A shoulder strap hooks on to a garden blower vacuum at one point above the front grip. This part joins the strap's hook to the grip and must swing freely fore and aft.

1. It turns on a steel pin 6 mm in diameter, with 15 mm free between the heads at its ends. The heads are 12 and 9 mm across.
2. The middle 6.2 mm of the pin is taken up by the grip's lug, which reaches up to 11.5 mm from the pin's axis.
3. The strap's hook needs an opening at least 35 mm wide and 15 mm high, above the lug.
4. Lasting pull: 80 N, anywhere along the opening's top.
5. It lives outdoors and in sheds, and is bare to the hands.
6. Quantity: 150,000 a year.

One length of 4 mm mild steel wire does the whole job, bent from eye to eye without a weld and then zinc plated against the weather.

The eyes are 7.2 mm inside, loose on the 6 mm pin. They straddle the lug with 0.2 mm to spare on each side, and the same to the heads. Each eye stays open by a gap of about 3.6 mm, too narrow for the pin to leave.

Two legs rise beside the lug, then spread into a rectangle that is 36 x 21 mm inside, so the hook enters easily. All corners are bent to 5 mm on the wire's centre line, more than one wire diameter.

With the hook at the middle, each leg carries 40 N, 14.7 mm from its eye: 0.59 N·m, or 94 MPa, where this steel yields at 235. With the hook in a corner, one leg may take nearly all 80 N: 1.18 N·m, or 187 MPa. This pull sets the ring's width, 40 mm between the wire's centre lines. At 50 mm it would give about 250 MPa, over the yield point, and the ring might bend for good. The pull in a corner still needs a load test.

The part in CadQuery (millimetres):

```python
"""Strap ring."""

import cadquery as cq

RING_WIRE = 4
RING_EYE = 5.6
RING_Z = 5.3
RING_W = 40
RING_Y = (15, 40)
RING_BEND = 5

r, (low, high) = RING_EYE, RING_Y
b, w = RING_BEND, RING_W / 2

side = (
    cq.Workplane("YZ", origin=(r, 0, 0))
    .moveTo(0, RING_Z)
    .lineTo(low - b, RING_Z)
    .tangentArcPoint((low, RING_Z + b), relative=False)
    .lineTo(low, w - b)
    .tangentArcPoint((low + b, w), relative=False)
    .lineTo(high - b, w)
    .tangentArcPoint((high, w - b), relative=False)
    .lineTo(high, b - w)
    .tangentArcPoint((high - b, -w), relative=False)
    .lineTo(low + b, -w)
    .tangentArcPoint((low, b - w), relative=False)
    .lineTo(low, -RING_Z - b)
    .tangentArcPoint((low - b, -RING_Z), relative=False)
    .lineTo(0, -RING_Z)
    .wire()
)
first_eye = cq.Edge.makeThreePointArc(
    cq.Vector(0, r, RING_Z), cq.Vector(-r, 0, RING_Z), cq.Vector(r, 0, RING_Z)
)
last_eye = cq.Edge.makeThreePointArc(
    cq.Vector(r, 0, -RING_Z), cq.Vector(-r, 0, -RING_Z), cq.Vector(0, r, -RING_Z)
)
path = cq.Wire.assembleEdges([first_eye, *side.val().Edges(), last_eye])

result = cq.Workplane("ZY", origin=(0, r, RING_Z)).circle(RING_WIRE / 2).sweep(path)
```
